A floor scrubber raises its scrub deck with an electric actuator, and two of these upright plates, 20.6 mm apart, join the actuator's 10 mm cross pin to the deck; once the deck is on the floor the pin must run free, so that the deck can follow the floor. Measured from the deck's top face, the pin is 66 mm up when it carries the deck and needs 50 mm of free travel below that, and the actuator's rod end reaches 11 mm below the pin's centre. Each plate stands over a locating slot of 16.2 × 5.2 mm in the deck's 4 mm sheet, the actuator can pull 750 N on the pair, the place gets wet with detergent, and 200 are needed a year.

The lug is a flat plate, laser-cut from 5 mm S235 to suit the locating slot. A tab 16 mm wide and 3 mm deep sets its place, and it is then welded to the deck and powder-coated with it. The pin's slot is masked from the powder: a coat of 0.06 to 0.1 mm on each side would leave the 10 mm pin 0.08 mm of play at best and none at worst. Its bare edges are greased against the wet when the pin goes in, and again at each service.

The pin runs in an upright slot 10.2 mm wide, with end centres 66 and 16 mm above the deck. At the lower end the actuator's rod still clears the deck by 5 mm.

The plate tapers from 44 mm at the foot to 26 at the top. Beside the pin's upper seat 9.5 mm of metal is left on each side. Half of the 750 N over 2 × 9.5 × 5 mm is 4 MPa, so the thickness comes from welding and the slot, not from strength.

CAD program (FreeCAD, mm):

```python
"""Lift lug. In work the pin is free in the slot, and the deck presses on the floor with its weight."""

import FreeCAD as App
import Part
from FreeCAD import Vector


def both_sides(half):
    """Corners of the +x half, then their mirror images."""
    return [*half, *[(-c[0], *c[1:]) for c in reversed(half) if c[0]]]


PLATE_T = 5
TAB_W = 16
TAB_H = 3
PIN_HOLE = 10.2
LIFT_H = 66
FLOAT = 50


def outline(corners):
    """The face inside anticlockwise corners."""
    points = [Vector(-PLATE_T / 2, y, z) for y, z in corners]
    return Part.Face(Part.makePolygon(points + points[:1]))


corners = both_sides([(22, 0), (13, LIFT_H + 14)])
eye = (0, LIFT_H)
slot = FLOAT

plate = outline(
    [(-TAB_W / 2, 0), (-TAB_W / 2, -TAB_H), (TAB_W / 2, -TAB_H), (TAB_W / 2, 0), *corners]
).extrude(Vector(PLATE_T, 0, 0))

# Round the two top corners
top_corners = [
    e for e in plate.Edges
    if abs(e.CenterOfMass.z - (LIFT_H + 14)) < 0.01 and abs(e.BoundBox.XLength - PLATE_T) < 0.01
]
plate = plate.makeFillet(12, top_corners)

# Pin slot, from the eye down
x, r = -PLATE_T / 2, PIN_HOLE / 2
y, top = eye
bottom = top - slot
slot_wire = Part.Wire([
    Part.LineSegment(Vector(x, y + r, bottom), Vector(x, y + r, top)).toShape(),
    Part.Arc(Vector(x, y + r, top), Vector(x, y, top + r), Vector(x, y - r, top)).toShape(),
    Part.LineSegment(Vector(x, y - r, top), Vector(x, y - r, bottom)).toShape(),
    Part.Arc(Vector(x, y - r, bottom), Vector(x, y, bottom - r), Vector(x, y + r, bottom)).toShape(),
])
plate = plate.cut(Part.Face(slot_wire).extrude(Vector(PLATE_T, 0, 0)))

result = plate
Part.show(result)
```
